- Soft end of the right temple of a wire eyeglass frame, resting behind the ear and against the head.
- Datum: the temple's rear end, measured forward along the wire.
- Wire: 1.2 mm round steel, ending at 19 mm. Its ear bend, 33.5° down and 22° in, has a 39 mm radius and its corner at 42 mm.
- A collar 3.6 mm across sits on the wire with its rear face at 74 mm. It must hide the tip's front edge.
- Presses on the head with about 0.5 N.
- Stays on in wear, but an optician can slide it off and on after warming it.
- Black, smooth, proof against sweat and skin cream.
- Yearly need: 20,000.

Warm PVC softens enough to slide round the ear bend, and once cold the bend locks it. That decides the material, which is injection moulded in glossy black with the bend already in it. The bore is 1.19 mm on the 1.2 mm wire. Moulding scatter can exceed that 0.01 mm, so the bend is the real lock. The bore runs to 17 mm from the end, 2 mm past the wire. A 1.6 mm vent on the underside is left by the post that holds the core in the mould.

At the collar the tip is 3.3 mm high, within the collar's 3.6 mm, with about 0.9 mm of wall. It widens to about 13 mm near the end, to spread the pressure. The section is a rounded triangle, flat outside, with a ridge toward the head that grows from 1.6 to about 3.4 mm off the wire's line. A facet takes the ridge down over the last 7.5 mm. The solid end, about 5 mm thick, may show sink marks.

The part in build123d (millimetres):

```python
"""Right tip. The origin is not the temple's rear end but the corner of the wire's bow, 65 mm ahead of the ear bend's corner; x runs forward, y to the wearer's left, z up."""

from functools import cache
from math import atan2, cos, degrees, radians, sin
from build123d import *

BLOCK_L = 2.5
SOCKET_DEPTH = 3.6  # three diameters of the temple wire
TEMPLE_RUNS = 40, 65, 42  # from the pivot to the bow, on to the ear bend, on to the end
BOW, BOW_R = 12, 300
EAR_DOWN, EAR_IN, EAR_R = 33.5, 22, 39
BORE_SHORT = 17
BORE_D = 1.19  # snug on the wire: cold, the ear bend locks the tip; warm, it slides on and off
VENT_D = 1.6  # under the bore's end, left by the post that holds the core in the mould
TIP_L, TIP_END_R, TIP_SLANT, TIP_TWIST = 74, 2.4, 18, 11
TIP_HEIGHTS = 3.3, 5, 8.7, 13.5  # at even steps from the ferrule to the end
TIP_EDGES = 1.5, 1.6, 1.7, 1.9  # edge radius, and from the wire to the flat outer face
TIP_RIDGES = 1.6, 2, 2.8, 3.7  # from the wire to the ridge toward the head
FACET_L, FACET_END = 7.5, 1.3  # a facet takes the ridge down at the end
CLEAR = 8  # how far a cut runs on into the air


def round_wire(path, diameter):
    with BuildPart() as wire:
        with BuildSketch(Plane(path @ 0, z_dir=path % 0)):
            Circle(diameter / 2)
        sweep(path=path)
    return wire.part


@cache
def temple_path(short=0):
    """From the floor of the hinge's socket to the end of the tip."""
    hinge, ear = Vector(TEMPLE_RUNS[0] + SOCKET_DEPTH - BLOCK_L, 0).rotate(Axis.Z, -BOW), Vector(-TEMPLE_RUNS[1], 0)
    end = ear - Plane(Rot(Z=EAR_IN) * Rot(Y=-EAR_DOWN)).x_dir * (TEMPLE_RUNS[2] - short)
    return FilletPolyline(hinge, (0, 0, 0), ear, end, radius=(BOW_R, EAR_R)).wire()


def tip_at(back):
    """Across the tip, so far before its end: x outward, y down, z toward the end."""
    path = temple_path()
    share = 1 - back / path.length
    return Plane(path @ share, x_dir=(path % share).cross(Axis.Z.direction), z_dir=path % share).location * Rot(Z=TIP_TWIST * (1 - back / TIP_L))


def blend(sizes, share):
    """A smooth size through four evenly spaced ones."""
    a, b, c, d = sizes
    t = 3 * share
    return a + t * (b - a) + t * (t - 1) / 2 * (c - 2 * b + a) + t * (t - 1) * (t - 2) / 6 * (d - 3 * c + 3 * b - a)


@cache
def tip_body():
    """Rounded triangles along the wire, which shrink over the last steps to round the end."""
    rows = [(TIP_END_R + back, 1) for back in (*((TIP_L - TIP_END_R) * k / 12 for k in range(12, 0, -1)), 2.5, 1, 0)]
    rows += [(TIP_END_R * (1 - sin(radians(a))), cos(radians(a))) for a in (15, 30, 45, 60, 75)]
    with BuildPart() as tip:
        for back, full in rows:
            share = 1 - back / TIP_L
            slant, edge = TIP_SLANT * share**4, blend(TIP_EDGES, share) * full
            half = blend(TIP_HEIGHTS, share) / 2 / cos(radians(slant)) - TIP_END_R * (1 - full)
            with BuildSketch(Plane(tip_at(back) * Rot(X=slant))):
                Polygon((0, edge - half), (0, half - edge), (edge - blend(TIP_RIDGES, share) * full, 0), align=None)
                offset(amount=edge)
        loft()
        fall = degrees(atan2(blend(TIP_RIDGES, 1 - FACET_L / TIP_L) - FACET_END, FACET_L))
        with Locations(tip_at(0) * Pos(-FACET_END, 0) * Rot(X=TIP_SLANT) * Rot(Y=fall)):
            Box(CLEAR, 2 * TIP_HEIGHTS[-1], 3 * FACET_L, align=(Align.MAX, Align.CENTER, Align.CENTER), mode=Mode.SUBTRACT)
    return tip.part


@cache
def tip_core():
    """The bore for the wire, and the vent from its end to the underside."""
    bore = round_wire(temple_path(BORE_SHORT), BORE_D)
    with BuildPart() as core:
        add(bore)
        with Locations(tip_at(BORE_SHORT) * Pos(0, -BORE_D) * Rot(X=-90)):
            Cylinder(VENT_D / 2, TIP_HEIGHTS[-1], align=(Align.CENTER, Align.CENTER, Align.MIN))
    return core.part


@cache
def make_left_tip():
    # moulded with its ear bend, where a tip maker moulds it straight and it is bent on the wire
    body, core = tip_body(), tip_core()
    with BuildPart() as tip:
        add(body)
        add(core, mode=Mode.SUBTRACT)
    return tip.part


result = mirror(make_left_tip(), Plane.XZ)
```
